A generator on a mower's deck is slid to the rear to tighten its belt. A screw pushes it, and this part holds the screw.

- Screw: M8 x 50, level, 12 mm above the deck, with a 4 mm thin lock nut on the head's side.
- Travel: to lay on a new belt the generator moves 23 mm forward from its working place. For a stretched belt it moves 14 mm to the rear. The screw must reach it everywhere.
- The part stands in front of the generator, on a 3 mm steel deck, and may be welded.
- Belt force is up to 300 N; a heavy hand on the spanner makes it 1,500 N.
- The deck shakes with the engine, so the setting must hold.
- 400 a year.

From one end of the travel to the other the screw must stand out 23 + 14 = 37 mm. With the 4 mm lock nut, 9 mm of its length is left for the lug. I take 8 mm S235 plate: one full diameter of M8 thread, with 1 mm to spare. That only works if the lug's rear face stands where the generator ends its forward travel, so it is welded there. A square foot would leave no room for a weld on that face: a fillet with 4 mm legs would stop the generator 4 mm short of its 23 mm. The weld can't be left out either, since the screw's thrust tips the lug forward and lifts its rear edge. The foot's lower rear edge therefore has a bevel of 4 mm x 45°; the weld fills it and is ground flush, and the front takes a plain fillet.

The plate is laser-cut, the bevel is ground, and the hole is drilled and tapped M8, since a cut edge is too rough and hard for a good thread.

The outline is a round head of 11 mm radius about the screw, widening to a 30 mm foot on the deck. With 1,500 N at 12 mm height the foot bends with 18 N m. With the bevel filled, its section modulus is 30 × 8² / 6 = 320 mm³, so the stress is 56 MPa. On the deck only the welds hold: the rear one, 4 mm deep, has an arm of 6 mm to the foot's front edge and is pulled with 18,000 / 6 = 3,000 N, which over 30 × 4 mm is 25 MPa.

CAD program (FreeCAD, mm):

```python
"""Jack lug. Origin on the screw's axis, in the middle of the plate's thickness; y points up, z along the screw to the rear, and the deck lies at y = -JACK_Z."""

import math
import FreeCAD as App
import Part
from FreeCAD import Vector

JACK_Z = 12
JACK_T = 8
JACK_BEVEL = 4  # filled by the rear weld, which is ground flush

t = JACK_T
holes = [(0, 0, 8)]

# the flanks run from the foot's corners tangent to the round head
angle = math.acos(11 / math.hypot(15, JACK_Z)) - math.atan2(JACK_Z, 15)
x, y = 11 * math.cos(angle), 11 * math.sin(angle)
right, top, left = Vector(x, y, -t / 2), Vector(0, 11, -t / 2), Vector(-x, y, -t / 2)
foot_left, foot_right = Vector(-15, -JACK_Z, -t / 2), Vector(15, -JACK_Z, -t / 2)

outline = Part.Wire([
    Part.Arc(right, top, left).toShape(),
    Part.makeLine(left, foot_left),
    Part.makeLine(foot_left, foot_right),
    Part.makeLine(foot_right, right),
])

plate = Part.Face(outline).extrude(Vector(0, 0, t))
for x, y, d in holes:
    plate = plate.cut(Part.makeCylinder(d / 2, t + 2, Vector(x, y, -t / 2 - 1)))

# the foot's lower rear edge
foot_edges = [e for e in plate.Edges
              if abs(e.CenterOfMass.y + JACK_Z) < 1e-4 and abs(e.CenterOfMass.z - t / 2) < 1e-4]
plate = plate.makeChamfer(JACK_BEVEL, foot_edges)

result = plate
Part.show(result)
```
